Two of these are needed a year, to support the free end of the servo that nods a robot's head through ±30° indoors. With the nodding axis as origin, x towards the fork's base and z = 0 facing the servo, 1 mm from its end, the piece takes a bearing flange on its far side (pilot 15 mm, eight holes for M3 screws on a 25 mm circle) and the end of the base, which is 38 mm wide, lies from x = 35 to 45, ends at z = 1.5 and has M3 threads at y = ±10. The motor's torque goes through the other end, so this one sees less than 20 N across the axis; the underside of the head swings past 21 mm from the axis.

With under 20 N to carry, stiffness and squareness matter here, not strength. I use 6 mm of 6061-T6, the same thickness as other plates, milled from the servo's side because the rebate is there, then turned over for the bore's lead-in.

The end round the axis is a half circle of 19 mm radius. It stays 2 mm inside the head's sweep at every angle, and gives the 38 mm width of the base.

A rebate 10 mm long and 1.5 mm deep takes the base. The base stops on its shoulder, which squares the cheek without dowels. Two 3.4 mm holes pass the screws.

The 15 mm bore goes right through, with its lead-in on the outside, where the flange enters. Around it are eight M3 threads, through the full 6 mm. There is no lightening pocket: between the flange and the rebate there is hardly room for one.

The part in FreeCAD (millimetres):

```python
"""Neck idler cheek."""

import math
import FreeCAD as App
import Part
from FreeCAD import Vector

PLATE = 6
LEAD = 0.5                      # lead-in chamfer of seats and pilots
CLEAR = {3: 3.4, 4: 4.5, 5: 5.5}
circle, pilot, screw = 25, 15, 3
reach, width, screws = 45, 38, (-10, 10)
BASE = 10                       # thickness of a fork's base
REBATE = 1.5                    # in a cheek's tip: the base stops on its shoulder, which squares the cheek


def sin(a):
    return math.sin(math.radians(a))


def cos(a):
    return math.cos(math.radians(a))


def ring(circle, count=8, about=(0, 0)):
    return [(about[0] + circle / 2 * cos(22.5 + 360 * k / count), about[1] + circle / 2 * sin(22.5 + 360 * k / count)) for k in range(count)]


def holes(shape, spots, d, depth):
    for x, y in spots:
        shape = shape.cut(Part.makeCylinder(d / 2, depth, Vector(x, y, PLATE - depth)))
    return shape


def seat(shape, d, depth):
    """A finished bore with a lead-in."""
    shape = holes(shape, [(0, 0)], d, depth)
    return shape.cut(Part.makeCone(d / 2, d / 2 + LEAD, LEAD, Vector(0, 0, PLATE - LEAD)))


def cheek_blank(reach, width, screws, screw):
    r = width / 2
    end = Part.Arc(Vector(0, r, 0), Vector(-r, 0, 0), Vector(0, -r, 0)).toShape()
    sides = Part.makePolygon([Vector(0, -r, 0), Vector(reach, -r, 0), Vector(reach, r, 0), Vector(0, r, 0)])
    cheek = Part.Face(Part.Wire([end] + sides.Edges)).extrude(Vector(0, 0, PLATE))
    return holes(cheek, screws, CLEAR[screw], PLATE)


part = cheek_blank(reach, width, [(reach - BASE / 2, y) for y in screws], screw)
part = part.cut(Part.makeBox(BASE, width, REBATE, Vector(reach - BASE, -width / 2, 0)))
part = seat(part, pilot, PLATE)
part = holes(part, ring(circle), 3, PLATE)

result = part.removeSplitter()
Part.show(result)
```
